This is the body of a small air cylinder, bolted to a plate behind it by two M5 cap screws from the front, 26 mm apart and 15.5 below the axis; 5,000 a year. Behind its front face it takes a snap ring (19.9 outside, 1.2 thick) at 2.4 mm, a pressed-in collar (flange 19 across with its back at 4.8, pilot 17.05 ending at 8), a 25 mm piston that stops against a wall at 8 and whose seal works between 18 and 27, a 25.92 cover from 30.8 to 34.8 with an O-ring 26.6 outside at 31.6 to 33.5, and a DIN 472 27 × 1.2 circlip. Air at up to 10 bar, 15 at proof, enters from above by an M5 fitting behind the piston, the front chamber breathes, and two magnetic switches need slots 3.8 wide and 5.9 deep with a 3.1 neck, all within 42 × 47 mm.

The switch slots run the whole length and are undercut, so I extrude them with the profile in 6063-T6, 38 × 42 mm, and saw it to 37.5. The bore is honed and the piece hard anodised for the seal.

From the rear the hole steps from 27 to 26 to 25, with 30° lead-ins at the last two. The O-ring passes the circlip groove untouched, and the piston's lip passes the cover seat. The collar's 17 mm hole lies on the same axis as the bore, so rod and piston are guided in line.

The M5 port sits 6 mm from the rear face. A 1.5 mm passage, 1.25 forward of its centre, opens ahead of the O-ring. A 3 mm hole vents the front. Between slot and cover seat 3.3 mm of wall stays, so 15 bar causes only 1.5 × 13 / 3.3 = 6 MPa there. A flat along the crown seats the fitting's sealing ring.

The part in build123d (millimetres):

```python
"""Housing. Origin on the cylinder's axis, in the front face."""

import math
from build123d import *

BORE = 25
WIDTH, HEIGHT, LENGTH = 38, 42, 37.5
AXIS_HEIGHT = 21.5
CROWN_R = 55
CROWN_CUT = 0.2  # leaves a flat land for the sealing ring of the M5 fitting
CORNER_R = 0.3
SLOT_LEAN = 10  # C-slots for position switches, radial to the crown
SLOT_NECK, SLOT_NECK_DEPTH = 3.1, 3.1
SLOT_WIDTH, SLOT_DEPTH = 3.8, 5.9
SLOT_R = 0.15
TOP = HEIGHT - AXIS_HEIGHT
MOUNT_PITCH, MOUNT_HEIGHT = 26, 6
MOUNT_D = 5.5
MOUNT_CBORE_D, MOUNT_CBORE_DEPTH = 10, 5.7
MOUNT_DROP = AXIS_HEIGHT - MOUNT_HEIGHT
M5 = 5
M5_CORE = 4.2
PORT_Y = LENGTH - 6
PORT_THREAD, PORT_DEPTH = 5, 6.2
PASSAGE_D = 1.5
PASSAGE_Y = PORT_Y - 1.25  # opens behind the bore's lead-in and ahead of the cover's O-ring, where no seal rubs
VENT_D, VENT_Y = 3, 10
LEAD_IN = 0.3
EDGE = 0.2
SEAL_LEAD, SEAL_LEAD_ANGLE = 0.75, 30  # where a seal enters its bore
SEAL_LEAD_SLOPE = math.tan(math.radians(SEAL_LEAD_ANGLE))
SEAL_LEAD_RISE = SEAL_LEAD * SEAL_LEAD_SLOPE
END_PLAY = 0.2
RECESS_D = 19.3
RING_T, RING_GROOVE_W = 1.2, 1.3
SNAP_RING_Y = 2.4
SNAP_GROOVE_D = 19.9  # as deep as the ring can be closed for without a set
COLLAR_Y = 0.3
NOSE_LENGTH = SNAP_RING_Y + RING_T + END_PLAY - COLLAR_Y
FLANGE_T = 1
PILOT_SIZE = 17
FRONT_WALL_Y = 8
RECESS_DEPTH = COLLAR_Y + NOSE_LENGTH + FLANGE_T
CIRCLIP_SIZE, CIRCLIP_GROOVE_D = 27, 28.4  # the O-ring, 26.6 outside, passes clear of the groove
CIRCLIP_MARGIN = 1.5  # 0.6 under the standard's, to clear the port; it bears 4 kN against 0.8 at the proof pressure
COVER_SIZE = 26  # the lip seal passes clear of the seat and of the passage in it
BORE_END_Y = 29
CIRCLIP_GROOVE_Y = LENGTH - CIRCLIP_MARGIN - RING_GROOVE_W
RAMP_Y = CIRCLIP_GROOVE_Y - SEAL_LEAD


def section(*points, plane=Plane.XZ):
    """Half section of a round piece, from (diameter, place along the axis) points."""
    return plane * Face(Wire.make_polygon([(d / 2, z) for d, z in points]))


def band(outer, inner, start, width, plane=Plane.XZ):
    """Half section of a plain ring, step or groove."""
    return section((inner, start), (outer, start), (outer, start + width), (inner, start + width), plane=plane)


def housing_profile():
    """The extruded section, about the cylinder's axis."""
    crown = Pos(0, TOP + CROWN_CUT - CROWN_R)
    with BuildSketch() as slot:
        with Locations((0, CROWN_R)):
            Rectangle(SLOT_NECK, 2 * SLOT_NECK_DEPTH)
        bottom_centre = CROWN_R - SLOT_DEPTH + SLOT_WIDTH / 2
        with Locations((0, bottom_centre)):
            Rectangle(SLOT_WIDTH, CROWN_R - SLOT_NECK_DEPTH - bottom_centre, align=(Align.CENTER, Align.MIN))
        with BuildLine():
            bottom = CenterArc((0, bottom_centre), SLOT_WIDTH / 2, 180, 180)
            Line(bottom @ 0, bottom @ 1)
        make_face()
        fillet(slot.vertices().group_by(Axis.Y)[-2], SLOT_R)
    with BuildSketch() as profile:
        with Locations((0, -AXIS_HEIGHT)):
            Rectangle(WIDTH, HEIGHT, align=(Align.CENTER, Align.MIN))
        with Locations(crown * Rot(0, 0, -90)):
            Circle(CROWN_R, mode=Mode.INTERSECT)
        fillet([v for v in profile.vertices() if abs(v.X) > WIDTH / 2 - 1e-3], CORNER_R)
        blank = profile.vertices()
        with Locations(*[crown * Rot(0, 0, lean) for lean in (SLOT_LEAN, -SLOT_LEAN)]):
            add(slot.sketch, mode=Mode.SUBTRACT)
        fillet([v for v in profile.vertices() if v.Y > TOP - SLOT_NECK_DEPTH / 2 and all(v.distance_to(b) > 1e-3 for b in blank)], SLOT_R)
    return profile.sketch


with BuildPart() as housing:
    extrude(Plane.XZ * housing_profile(), LENGTH, dir=(0, 1, 0))
    # Collar recess, pilot hole, bore, cover seat and mouth, with their lead-ins
    bores = section(
        (0, 0), (RECESS_D + 2 * EDGE, 0), (RECESS_D, EDGE), (RECESS_D, RECESS_DEPTH),
        (PILOT_SIZE + 2 * LEAD_IN, RECESS_DEPTH), (PILOT_SIZE, RECESS_DEPTH + LEAD_IN), (PILOT_SIZE, FRONT_WALL_Y),
        (BORE, FRONT_WALL_Y), (BORE, BORE_END_Y - SEAL_LEAD), (BORE + 2 * SEAL_LEAD_RISE, BORE_END_Y),
        (COVER_SIZE, BORE_END_Y), (COVER_SIZE, RAMP_Y), (COVER_SIZE + 2 * SEAL_LEAD_RISE, CIRCLIP_GROOVE_Y),
        (CIRCLIP_SIZE, CIRCLIP_GROOVE_Y), (CIRCLIP_SIZE, LENGTH - LEAD_IN), (CIRCLIP_SIZE + 2 * LEAD_IN, LENGTH), (0, LENGTH),
        plane=Plane.XY)
    revolve(bores, Axis.Y, mode=Mode.SUBTRACT)
    # Grooves for the snap ring and the circlip
    revolve(band(SNAP_GROOVE_D, 0, SNAP_RING_Y, RING_GROOVE_W, Plane.XY), Axis.Y, mode=Mode.SUBTRACT)
    revolve(band(CIRCLIP_GROOVE_D, 0, CIRCLIP_GROOVE_Y, RING_GROOVE_W, Plane.XY), Axis.Y, mode=Mode.SUBTRACT)
    # Mounting holes
    with Locations(Plane.XZ), Locations((0, -MOUNT_DROP)), GridLocations(MOUNT_PITCH, 0, 2, 1):
        CounterBoreHole(MOUNT_D / 2, MOUNT_CBORE_D / 2, MOUNT_CBORE_DEPTH)
    # Supply port, its passage, and the vent
    with Locations((0, PORT_Y, TOP)):
        CounterBoreHole(M5_CORE / 2, M5 / 2, PORT_THREAD, depth=PORT_DEPTH)
    with Locations((0, PASSAGE_Y, TOP)):
        Hole(PASSAGE_D / 2, TOP)
    with Locations((0, VENT_Y, TOP)):
        Hole(VENT_D / 2, TOP)

result = housing.part
```
